In a 200 V servo motor's stator, each side of each tooth needs insulation between its coil and the iron, and between that coil and its neighbour: 480,000 pieces a year. Measured from the motor's axis, the slot floor lies at 53 mm, square to the tooth; the tooth is 11.5 mm wide and flares to 16 mm between 43.9 and 42.4 mm. The iron's corners at the slot floor and at the flare have a radius of 0.75 mm. The slot's middle is 15 degrees from the tooth's, and the finished coil comes within 0.4 mm of it. The stack is 52 mm long and the coil stands 10.4 mm past each end. Each tooth is wound by a needle before it joins its neighbours. Creepage to the iron must be at least 2.5 mm, and the hottest wires are expected to reach 147 °C.

Only 0.4 mm is free beside the slot's middle, so the insulation must be a film. PEN of 0.25 mm, set 0.02 mm off the middle, leaves 0.13 mm to the wire. It is die-cut flat and folded warm in three places.

The film covers the tooth's side and its flare, then the whole slot floor, and ends in a flap along the slot's middle. The flap stands open while the needle works, and is folded in over the finished coil. With the neighbour's flap, two films part the coils.

The body is 57 mm long. Its 2.5 mm past each end of the stack, plus the film's thickness, gives 2.75 mm of creepage. The flap is 68 mm long, 8 mm past each end, because neighbouring coils also come close outside the iron. This extra length begins 0.5 mm clear of the fold. PET film is rated for only 130 °C, and would fall 17 °C short of the hottest wires. The film is therefore PEN, which costs more but is rated for 155 °C, 8 °C above them; its life at 147 °C still has to be proved by ageing tests.

The part in CadQuery (millimetres):

```python
"""Slot liner, of PEN film: PET wouldn't bear the winding's heat."""

import math
import cadquery as cq

LEAD_IN = 0.5
TEETH = 12
STACK = 52
TOOTH_W, SLOT_FLOOR, SLOT_CORNER = 11.5, 53, 0.75
FLARE_Y, TIP_W, TIP_Y = 43.9, 16, 42.4
LINER_T, LINER_LAP = 0.25, 2.5  # its cuffs give 2.75 of creepage to the stack
FLAP_GAP, FLAP_END, FLAP_LAP = 0.02, 43.5, 8  # the liner's flap parts the phases: off the slot's middle, radius of its edge, past the stack


def lean(depth, draft):
    return depth * math.tan(math.radians(draft))


def outline(*corners):
    """A sketch through corners (x, y) or (x, y, radius)."""
    points = [c[:2] for c in corners]
    sketch = cq.Sketch().polygon([*points, points[0]])
    for x, y, radius in (c for c in corners if len(c) == 3):
        sketch = sketch.reset().vertices(cq.selectors.NearestToPointSelector((x, y, 0))).fillet(radius)
    return sketch.reset()


def slot_middle(radius, inset):
    """A point of the liner's flap, which lies along the middle of the slot."""
    x, edge = -FLAP_GAP - inset, math.pi / TEETH
    return x * math.cos(edge) + radius * math.sin(edge), radius * math.cos(edge) - x * math.sin(edge)


def flap_root():
    """The radii at which the flap's outer face meets the slot's floor, and at which its fold ends."""
    edge = 180 / TEETH
    corner = SLOT_FLOOR / math.cos(math.radians(edge)) - lean(FLAP_GAP, edge)
    return corner, corner - lean(SLOT_CORNER, (90 + edge) / 2)


def liner_line(inset):
    """Round the coil's side, from the slot's mouth out along its middle, over the yoke and back along the tooth; moved toward the coil by inset."""
    tooth, slope, fold = TOOTH_W / 2, math.atan2(TIP_W / 2 - TOOTH_W / 2, FLARE_Y - TIP_Y), SLOT_CORNER - inset
    return [slot_middle(FLAP_END, inset), (*slot_middle(flap_root()[0] - lean(inset, 45 + 90 / TEETH), inset), fold), (tooth + inset, SLOT_FLOOR - inset, fold),
            (tooth + inset, FLARE_Y + inset * math.tan(slope / 2), fold), (TIP_W / 2 + inset * math.cos(slope), TIP_Y + inset * math.sin(slope))]


top = flap_root()[1] - LEAD_IN
flap = (
    cq.Workplane("XY")
    .polyline([slot_middle(FLAP_END, 0), slot_middle(top, 0), slot_middle(top, LINER_T), slot_middle(FLAP_END, LINER_T)])
    .close()
    .extrude(STACK / 2 + FLAP_LAP, both=True)
)
liner = (
    cq.Workplane("XY")
    .placeSketch(outline(*liner_line(0), *reversed(liner_line(LINER_T))))
    .extrude(STACK / 2 + LINER_LAP, both=True)
    .union(flap)
)

result = liner
```
